This handle turns a hose tap's stem by 90°, with at most 80 N at mid-grip for 5 N·m. From the ball's centre (x downstream, z up the stem), it sits on a shoulder at z = 30.5, round an 8 mm end with flats 5 mm apart along x, under an M8 nut whose corners reach 6.9 mm. It must stop against two lugs at z = 20.5 to 23.9 that reach 12.4 mm from the axis, joined by a web of 9.7 mm radius; their faces stand 2.2 mm beyond its centre plane at each end of travel. A gland nut below, 7.5 mm to its corners and up to z = 28.7, must stay reachable; the grip, with a soft cover 1.4 mm thick, needs 25 mm over an elbow whose top is at z = 13.2, and must stay below z = 65 and within 120 mm of the stem. Outdoors, 50,000 a year.

One strip can be handle, drive and stop, so the lever is stamped in a progressive die from quarter-hard 304, 2.5 mm thick and 15 wide.

The double-D hole has 0.06 mm of play on the stem. At 5 N·m its flats see a peak of about 335 MPa, against a yield of 515.

The back end bends down into a tab at 10.35 mm from the axis, clear of the web. Its foot is 4.4 mm wide, to meet both lug faces 90° apart. The load there is 5,000 / 11.1 = 450 N, which gives 128 MPa where the foot ends at z = 24.5. Above that the tab flares to 13 mm at its bend.

The strip stays flat past the nut's corners, then climbs 15.5 mm at 45°. That leaves about 31 mm under the covered grip. The round end reaches 99 mm from the stem, so mid-grip is about 63 mm out and 80 N gives the 5 N·m.

The model, in OpenSCAD:

```openscad
// Lever.

$fn = 96;
eps = 0.01;

STEM_THREAD = 8;
STEM_AF = 5;
LEVER_Z = 30.5;
LEVER_T = 2.5;
BEND_R = 2.5;
CRANK_R = 4;
KNEE_R = 8;
TAB_X = -11.6;
TAB_FOOT = 20;
TAPER_X = -4.5;
LEVER_W = 15;
TAB_W = 4.4;
TAB_NECK = 13;
TAB_FLARE_Z = 24.5;
HOLE_PLAY = 0.06;
CRANK_X = 9.5;
CRANK_RISE = 15.5;
CRANK_ANGLE = 45;
GRIP_L = 67;
GRIP_ANGLE = 5.5;

// unit vectors along a heading and to its left, as [x, z]
function along(a) = [cos(a), sin(a)];
function left(a) = [-sin(a), cos(a)];

LEVER_MID = LEVER_Z + LEVER_T / 2;
TAB_ROOT = TAB_X + LEVER_T / 2 + BEND_R;  // the two ends of the tab's bend
TAB_TOP = LEVER_Z - BEND_R;
RAMP = along(CRANK_ANGLE);
GRIP = along(GRIP_ANGLE);
CRANK_FOOT = [CRANK_X, LEVER_MID];
CRANK_TOP = CRANK_FOOT + RAMP * (CRANK_RISE / RAMP.y);
TIP = CRANK_TOP + GRIP * GRIP_L;  // the centre of the lever's round end

// each bend: corner, heading in, heading out, inside radius
bends = [
    [[TAB_X, LEVER_MID], 90, 0, BEND_R],
    [CRANK_FOOT, 0, CRANK_ANGLE, CRANK_R],
    [CRANK_TOP, CRANK_ANGLE, GRIP_ANGLE, KNEE_R],
];

// arc of one bend, shifted to the left of the path by s
function bend_arc(corner, before, after, r, s) =
    let (
        mid_r = r + LEVER_T / 2,
        turn = sign(after - before),
        setback = mid_r * tan(abs(after - before) / 2),
        centre = corner - along(before) * setback + left(before) * turn * mid_r,
        steps = ceil($fn * abs(after - before) / 360)
    )
    [for (i = [0:steps])
        centre + left(before + (after - before) * i / steps) * (s - turn * mid_r)];

// one face of the strip, from the foot to beyond the round end
function face(s) = concat(
    [[TAB_X, TAB_FOOT] + left(90) * s],
    [for (b = bends) each bend_arc(b[0], b[1], b[2], b[3], s)],
    [TIP + GRIP * (LEVER_W / 2 + eps) + left(GRIP_ANGLE) * s]
);

module strip() {
    upper = face(LEVER_T / 2);
    lower = face(-LEVER_T / 2);
    rotate([90, 0, 0])
        linear_extrude(LEVER_W, center = true)
            polygon(concat(upper, [for (i = [len(lower) - 1:-1:0]) lower[i]]));
}

// the corners around the lever's round end
module tip_corners() {
    translate([TIP.x, 0, TIP.y])
        rotate([0, -GRIP_ANGLE, 0])
            linear_extrude(2 * LEVER_T, center = true)
                difference() {
                    translate([0, -LEVER_W])
                        square([LEVER_W, 2 * LEVER_W]);
                    circle(d = LEVER_W);
                }
}

// the strip narrows to the tab's bend
module taper() {
    linear_extrude(LEVER_Z + LEVER_T + eps)
        polygon([
            [TAB_X - LEVER_T, TAB_NECK / 2],
            [TAB_ROOT, TAB_NECK / 2],
            [TAPER_X, LEVER_W / 2],
            [TAPER_X, LEVER_W / 2 + eps],
            [TAB_X - LEVER_T, LEVER_W / 2 + eps],
        ]);
}

// and below the bend to the foot that meets the stops
module foot() {
    translate([TAB_X, 0, 0])
        rotate([90, 0, 90])
            linear_extrude(2 * LEVER_T, center = true)
                polygon([
                    [TAB_W / 2, TAB_FOOT - eps],
                    [TAB_NECK / 2 + eps, TAB_FOOT - eps],
                    [TAB_NECK / 2 + eps, TAB_TOP],
                    [TAB_NECK / 2, TAB_TOP],
                    [TAB_W / 2, TAB_FLARE_Z],
                ]);
}

// double-D hole
module hole() {
    linear_extrude(LEVER_Z + LEVER_T + eps)
        intersection() {
            circle(d = STEM_THREAD + HOLE_PLAY);
            square([LEVER_W, STEM_AF + HOLE_PLAY], center = true);
        }
}

difference() {
    strip();
    tip_corners();
    for (side = [0, 1])
        mirror([0, side, 0]) {
            taper();
            foot();
        }
    hole();
}
```
